Background: a 14.5 kg lithium battery stands in a sheet-metal box on a slow vehicle. This part lies between the battery and the box's floor.

Requirements:
- The battery's underside is flat, 388 x 170 mm, with its upright edges rounded by 4.
- Its terminals and hold-downs are set for an underside 2 mm above the floor.
- Low angle stops stand on the floor 1 mm from the battery's left and front faces, and must stay free.
- It must keep metal from rubbing on the case as the vehicle rolls over joints in concrete, and stop the battery from creeping.
- Some oil and damp may get into the box.
- 200 a year.

The whole underside can carry, so the load is tiny: 142 N over 384 x 166 mm is 2.2 kPa. Strength decides nothing here. What counts is grip, an even height and resistance to some oil, and chloroprene rubber sheet gives all three.

The sheet is 2 mm thick, which sets the battery at its height without any shims. The pad is cut 2 mm short of the battery on every side. It then never gets under the angle stops, and no edge sticks out to be caught when the battery is lowered in. The corners are rounded by 5.

One full sheet is simpler than four feet. It cannot be laid wrongly, and it keeps the whole underside off the metal. A plain outline like this is die-cut in one stroke with a cheap knife.

The model, in OpenSCAD:

```openscad
// Battery pad.

$fn = 96;

PAD_T = 2;
PAD_SIZE = [384, 166];
RUBBER_CORNER = 5;

// A rounded rectangle, extruded from z0 to z1.
module slab(size, r, z0, z1) {
    translate([0, 0, z0])
        linear_extrude(z1 - z0)
            offset(r)
                square([size[0] - 2 * r, size[1] - 2 * r], center = true);
}

slab(PAD_SIZE, RUBBER_CORNER, 0, PAD_T);
```
